Between a robot's shoulder pulley and its upper arm sits a yoke that turns with the pulley and holds the arm's swing pivot at both ends. x runs along the pulley's axis from the robot's middle; z is the pivot's direction.

- Pulley: face at x = 38.5 with four M4 threads on a 54 mm circle; a 44 mm spigot on to x = 47.
- A flat cable, 6 mm wide with 9.5 mm ends, coils round a 30.6 mm spool up to x = 54.8, then runs to a joiner 14 x 14 x 2.6 mm at x = 78, in the blade at -z.
- A lid 63.4 mm across and 1.5 mm thick covers the coil, flush at x = 57, with two M2 screws at y = ±28. Its tongue, 9.9 mm wide, closes the cable's way out.
- Pivot at x = 129. Its hubs end at z = ±38, each with an M6 thread and a tenon 11.9 wide, 1.8 high, reaching 12.5 mm from the centre. The arm's bearings sit in the hubs, centred at z = ±22.5. The arm enters sideways, along y, from the -y side.
- The arm's motor pod swings past 23 mm from the pivot's plane, on one side.
- Outside: continue a drum of 46 mm radius.
- Torque at peak: 11.6 N m about x; 11.5 N m about the pivot, all through one hub.
- 40 a year.

Cap and both blades are one piece of 6061, so there is no bolted joint at the blades' roots. It is turned as a cup of 46 mm radius, and the wall is milled away except for two blades, which keep the drum's crown.

The blades are 41 mm wide, to pass the motor pod, and 8 mm thick in the middle. The arm's bearings are 45 mm apart, so at peak torque each blade takes 11.6 N m / 45 mm = 258 N, or 18.6 N m at the cap. Counting only the 3.2 mm thickness at the edges, that is about 21 MPa; the pivot's 11.5 N m, all in one blade, adds about 13. Each bearing stands 19 mm inside its blade's middle, which twists the blade with 4.9 N m, or about 37 MPa in shear. Together that is like 72 MPa of tension, and 6061-T6 yields at 240 or more. So stiffness and room for the screws govern.

The cable coils in the cap's 44 mm bore and leaves by a 10.5 mm slot to a groove 15 mm wide and 3.3 mm deep. Both blades have this groove.

Keyways 12 mm wide open at one edge, so the finished arm slides in sideways. A countersunk M6 screw clamps each hub, under a 17 mm recess for a flush plug. Pockets 12 mm deep lighten the cap between its screws.

The part in CadQuery (millimetres):

```python
"""Shoulder yoke. The bevelled end cap and both blades in one piece. The flex circuit is coiled in the cap's bore, and laid into the slot that leads to a blade.
The upper arm slides in from behind, the -y side, with the tenons of its two hubs in the blades' keyways."""

import math
import cadquery as cq

SHOULDER_X = 129
CLEAR = {1.6: 1.8, 2: 2.4, 2.5: 2.9, 3: 3.4, 4: 4.5, 5: 5.5, 6: 6.6}
CAP_HEAD = {1.6: 3, 2: 3.8, 2.5: 4.5, 3: 5.5, 4: 7, 5: 8.5}
SUNK_HEAD = 2.24  # ISO 10642: head over thread diameter
ARM_FLEX = (6, 9.5)
DRUM_R = 46
HUB_R = 22
CAP_X, CAP_FACE_R, CAP_CIRCLE, CAP_POCKET = (38.5, 48, 57), 41, 54, 12
COIL_LID_R = 32
COIL_LID_T = 1.5
FLEX_SLOT = ARM_FLEX[1] + 1
BLADE_HALF, BLADE_Z, BLADE_ROOT_R, BLADE_NOSE = 20.5, 38, 4.2, (20, 42)  # the radius and angle of the crown at the tip
BLADE_FLARE = (62, 40, 26)  # where a blade widens into the cap: place, angle and radius
BLADE_GROOVE, GROOVE_X, GROOVE_R = (15, 3.3), (69, 111), 10  # for the flex circuit and its joiner: width and depth; the ends of its floor, and their run-out
KEYWAY = (12, 2)
TENON = (12.5, 1.8)
PLUG_D = 17
PLUG_SEAT = 44.2

inner, knee, face = CAP_X


def polar(radius, angle, centre=(0, 0)):
    return centre[0] + radius * math.cos(math.radians(angle)), centre[1] + radius * math.sin(math.radians(angle))


def arc_slot(plane, radius, width, start, end):
    """A slot with round ends along a circle, between two angles."""
    r, middle = width / 2, (start + end) / 2
    return (
        plane.moveTo(*polar(radius + r, start))
        .threePointArc(polar(radius + r, middle), polar(radius + r, end))
        .threePointArc(polar(r, end + 90, polar(radius, end)), polar(radius - r, end))
        .threePointArc(polar(radius - r, middle), polar(radius - r, start))
        .threePointArc(polar(r, start + 270, polar(radius, start)), polar(radius + r, start))
        .close()
    )


def cap_pocket():
    """A room between the screws and a slot that runs on round them."""
    room = (
        cq.Workplane("YZ", origin=(inner, (25 + 38) / 2, 0))
        .rect(38 - 25, 24)
        .extrude(CAP_POCKET)
        .edges("|X")
        .fillet(4.5)
    )
    slot = arc_slot(cq.Workplane("YZ", origin=(inner, 0, 0)), 37.8, 9.4, -56, 56).extrude(CAP_POCKET)
    return room.union(slot)


def flex_slot():
    """From the coil's room out to the groove in the blade at -z."""
    bottom, top = -BLADE_Z - BLADE_GROOVE[1], 5 - HUB_R
    return (
        cq.Workplane("YZ", origin=(inner, 0, (bottom + top) / 2))
        .rect(FLEX_SLOT, top - bottom)
        .extrude(GROOVE_X[0] - inner)
        .edges("|X")
        .fillet(3.1)
    )


def yoke_blank():
    """As turned: the cap's rim runs on as the crown of both blades."""
    nose, angle = BLADE_NOSE
    seat, crown = face - COIL_LID_T, SHOULDER_X + PLUG_D / 2 + 0.2
    centre = (crown, DRUM_R - nose)
    tip = polar(nose, 90 - angle, centre)
    return (
        cq.Workplane("XY")
        .moveTo(seat, HUB_R)
        .lineTo(inner + 0.5, HUB_R)
        .lineTo(inner, HUB_R + 0.5)
        .lineTo(inner, DRUM_R - 0.6)
        .lineTo(inner + 0.6, DRUM_R)
        .lineTo(crown, DRUM_R)
        .threePointArc(polar(nose, 90 - angle / 2, centre), tip)
        .lineTo(tip[0], COIL_LID_R)
        .lineTo(seat, COIL_LID_R)
        .close()
        .revolve(360, (0, 0, 0), (1, 0, 0))
    )


def blade_plan():
    (bend, angle, radius), root = BLADE_FLARE, knee - 4
    root_half = BLADE_HALF + (bend - root) * math.tan(math.radians(angle))
    reach = radius * math.tan(math.radians(angle / 2))
    flare_x, flare_y = polar(reach, 180 - angle, (bend, BLADE_HALF))
    return (
        cq.Workplane("XY", origin=(0, 0, -DRUM_R - 2))
        .moveTo(root, -root_half)
        .lineTo(flare_x, -flare_y)
        .tangentArcPoint((bend + reach, -BLADE_HALF), relative=False)
        .lineTo(SHOULDER_X, -BLADE_HALF)
        .threePointArc((SHOULDER_X + BLADE_HALF, 0), (SHOULDER_X, BLADE_HALF))
        .lineTo(bend + reach, BLADE_HALF)
        .tangentArcPoint((flare_x, flare_y), relative=False)
        .lineTo(root, root_half)
        .close()
    )


def yoke_gap():
    length = SHOULDER_X + 2 * BLADE_HALF - face
    return (
        cq.Workplane("XY", origin=(face, 0, 0))
        .box(length, 2 * DRUM_R, 2 * BLADE_Z, centered=(False, True, True))
        .edges("|Y")
        .fillet(BLADE_ROOT_R)
    )


def grooves(plane, start, end, depth):
    """Slots with run-outs at both ends of the floor, one for each blade."""
    middle, z = (start + end) / 2, BLADE_Z + depth - GROOVE_R
    return plane.pushPoints([(middle, z), (middle, -z)]).slot2D(end - start + 2 * GROOVE_R, 2 * GROOVE_R)


def cup_seat():
    """The plug's bore, with a countersunk screw hole in its floor."""
    head, hole = SUNK_HEAD * 6 / 2, CLEAR[6] / 2
    return (
        cq.Workplane("XZ", origin=(SHOULDER_X, 0, 0))
        .polyline([
            (0, BLADE_Z),
            (hole, BLADE_Z),
            (hole, PLUG_SEAT - (head - hole)),
            (head, PLUG_SEAT),
            (PLUG_D / 2, PLUG_SEAT),
            (PLUG_D / 2, PLUG_SEAT + DRUM_R),
            (0, PLUG_SEAT + DRUM_R),
        ])
        .close()
        .revolve(360, (0, 0, 0), (0, 1, 0))
    )


(width, depth), end = BLADE_GROOVE, SHOULDER_X + 2 * BLADE_HALF
lean = (face - knee) / (DRUM_R - CAP_FACE_R)
waste = (
    cq.Workplane("XY")
    .polyline([(knee - lean, DRUM_R + 1), (end, DRUM_R + 1), (end, 0), (face, 0), (face, CAP_FACE_R)])
    .close()
    .revolve(360, (0, 0, 0), (1, 0, 0))
    .cut(blade_plan().extrude(2 * (DRUM_R + 2)))
)

pocket = cap_pocket()
yoke = (
    yoke_blank()
    .cut(waste)
    .cut(yoke_gap())
    .cut(pocket)
    .cut(pocket.mirror("XZ"))
    .cut(flex_slot())
)

groove = grooves(cq.Workplane("XZ"), *GROOVE_X, depth).extrude(width / 2, both=True)
# Open at the blade's rear edge.
keyway = grooves(
    cq.Workplane("YZ", origin=(SHOULDER_X, 0, 0)), -BLADE_HALF - GROOVE_R, TENON[0], KEYWAY[1]
).extrude(KEYWAY[0] / 2, both=True)
cup = cup_seat()
yoke = yoke.cut(groove).cut(keyway).cut(cup).cut(cup.mirror("XY"))

cap_screws = cq.Workplane("YZ", origin=(inner + 7, 0, 0)).polarArray(CAP_CIRCLE / 2, 45, 360, 4)
coil_lid_screws = cq.Workplane("YZ", origin=(face, 0, 0)).pushPoints([(COIL_LID_R - 4, 0), (4 - COIL_LID_R, 0)])
yoke = (
    yoke
    .cut(cap_screws.circle((CAP_HEAD[4] + 1) / 2).extrude(face - inner - 7))
    .cut(
        cq.Workplane("YZ", origin=(inner, 0, 0))
        .polarArray(CAP_CIRCLE / 2, 45, 360, 4)
        .circle(CLEAR[4] / 2)
        .extrude(7)
    )
    .cut(coil_lid_screws.circle(2 / 2).extrude(-(face - inner - CAP_POCKET)))
)

result = yoke
```
